- Seals and guides a rocking piston in an oil-free air cylinder.
- Cylinder: 63.5 mm bore, hard and polished.
- Datum: the piston's flat top, 61 mm across, z up.
- A retainer clamps the seal from above. It has a 47.7 mm centring foot that leaves a 0.75 mm gap over the piston, a bead 0.1 mm high at 26.5 mm radius, and a lower outer edge rounded to 1.5 mm. It is 61.6 mm across and 4.6 mm high above the foot.
- Motion: 10 mm stroke, 1,400 a minute, tilting 3.6° each way.
- Pressure from above, up to 2.8 bar; air up to about 180 °C.
- No lubricant, and 8,000 hours wanted.
- Yearly need: 40,000.

Dry sliding in hot air points to PTFE, here filled with 25% carbon and graphite against wear. A moulded cup would need its own tool. I turn a flat ring instead, 68 mm outside, 48 mm inside and 0.85 mm thick, and let the retainer fold it as both are pushed into the cylinder.

Folded, it has a flat base round the retainer's foot, a bend of 1.5 mm inside radius that follows the retainer's edge, and a lip reaching 4 mm up. The lip points toward the pressure, which spreads it against the bore. Left free it would stand 0.25 mm outside the bore on the radius. At 3.6° of tilt the gap grows by only 0.06 mm, so the lip keeps contact.

The base is 0.1 mm thicker than the gap it lies in, and the bead bites into it. Wear over 8,000 hours has to be tested.

The part in FreeCAD (millimetres):

```python
"""Cup. A flat ring, as it lies folded into the sleeve; the lip is drawn a little into the bore that it presses on."""

import math

import FreeCAD as App
import Part
from FreeCAD import Vector

BORE = 63.5
CUP_HOLE = 48
CUP_T = 0.85
CUP_H = 4
CUP_FLARE = 0.25
RETAINER_EDGE = 1.5

r, bend = BORE / 2, RETAINER_EDGE + CUP_T
c45 = math.sqrt(0.5)

flat = Part.makePolygon([
    Vector(r - bend, 0, 0),
    Vector(CUP_HOLE / 2, 0, 0),
    Vector(CUP_HOLE / 2, 0, CUP_T),
    Vector(r - bend, 0, CUP_T),
])
inner_bend = Part.Arc(
    Vector(r - bend, 0, CUP_T),
    Vector(r - bend + RETAINER_EDGE * c45, 0, bend - RETAINER_EDGE * c45),
    Vector(r - CUP_T, 0, bend),
).toShape()
lip = Part.makePolygon([
    Vector(r - CUP_T, 0, bend),
    Vector(r - CUP_T + CUP_FLARE, 0, CUP_H),
    Vector(r + CUP_FLARE, 0, CUP_H),
    Vector(r, 0, bend),
])
outer_bend = Part.Arc(
    Vector(r, 0, bend),
    Vector(r - bend + bend * c45, 0, bend - bend * c45),
    Vector(r - bend, 0, 0),
).toShape()

profile = Part.Wire(flat.Edges + [inner_bend] + lip.Edges + [outer_bend])
result = Part.Face(profile).revolve(Vector(0, 0, 0), Vector(0, 0, 1), 360)
Part.show(result)
```
